Each arm of a crop spraying drone is an aluminium tube with a motor near its outer end. The motor controller's wires come out of that end, which must be closed against spray and washing. Each drone has eight arms, so we need 1,600 plugs a year.

- The tube is 30 mm outside and 28 mm inside, cut square.
- Three wires pass through, all 9.3 mm above the tube's axis: 3 mm diameter at the centre line, 3 mm at 4 mm to one side, and 1.6 mm at 3.4 mm to the other side.
- The wires already have their connectors on when the plug is fitted, and these are larger than the wires.
- The plug must stay in against vibration at 70 to 120 Hz, yet come out by hand for repairs.
- Nothing may stand out beyond the tube's outside diameter.

A soft part that seals round three wires and is needed 1,600 times a year suits a small injection mould and TPE.

The plug is a cup. Its 2 mm end disc has the tube's own 30 mm diameter, so it stops against the cut edge and doesn't stand out. The skirt reaches 8 mm into the bore. For the first 3 mm it is 28.6 mm across, so it is squeezed by 0.6 mm. A soft moulding of this size varies by about 0.25 mm either way, so at 28.2 mm some plugs would sit loose and could shake out; at 28.6 mm even the smallest plug keeps 0.35 mm of squeeze in a 28 mm bore. Then it tapers to 27.4 mm, which lets it start easily. The skirt is hollow and 1.5 mm thick at its root: it gives way under a thumb, where a solid plug would fight back, and it moulds without a thick core that sinks.

The three holes are a tenth smaller than their wires, 2.7 mm for the two thick wires and 1.44 mm for the thin one, so the TPE grips them. Holes of the wires' own diameters would only touch the wires, and water could creep in along them. Connectors can't pass such holes, so a knife cut from the edge to the holes lets the wires in from the side. The bore then presses the cut shut in the skirt; in the disc, which lies outside the bore, the wires can spread it a little, so the fitter fills it with silicone grease, and does so again after each repair.

CAD program (CadQuery, mm):

```python
"""Arm plug."""

import cadquery as cq

POWER_D = 3
SIGNAL_D = 1.6
ARM_D = 30
ARM_WALL = 1
PLUG_L, PLUG_LIP, PLUG_WALL, PLUG_GRIP, PLUG_LEAD_Z = 8, 2, 1.5, 0.3, 9.3
DRIVE_LEADS = [(POWER_D, "red"), (POWER_D, "black"), (SIGNAL_D, "white")]
PLUG_LEAD_Y = (0, -4, 3.4)  # where these three pass the end plug
PLUG_HOLE_SHARE = 0.9  # of the wire's diameter, so that each hole grips its wire


def make_arm_plug():
    """A soft plug for the tube's outer end, with a hole for each of the motor controller's wires. They go in from the side, by a knife cut that is drawn shut; in the disc, silicone grease fills it.
    z points out along the tube's axis from its cut edge at z = 0, and -x is up"""
    spigot = ARM_D / 2 - ARM_WALL + PLUG_GRIP
    plug = (
        cq.Workplane("XZ")
        .polyline([(0, 0), (0, PLUG_LIP), (ARM_D / 2 - 0.5, PLUG_LIP), (ARM_D / 2, PLUG_LIP - 0.5), (ARM_D / 2, 0), (spigot, 0), (spigot, -3),
                   (spigot - 0.6, -PLUG_L), (spigot - PLUG_WALL + 0.2, -PLUG_L), (spigot - PLUG_WALL, 0)])
        .close()
        .revolve(360, (0, 0, 0), (0, 1, 0))
        .edges("%CIRCLE")
        .edges(cq.selectors.RadiusNthSelector(0))
        .fillet(0.6)
    )
    for y, (d, _) in zip(PLUG_LEAD_Y, DRIVE_LEADS):
        plug = plug.cut(cq.Workplane("XY").center(-PLUG_LEAD_Z, y).circle(PLUG_HOLE_SHARE * d / 2).extrude(PLUG_L, both=True))
    return plug


result = make_arm_plug()
```
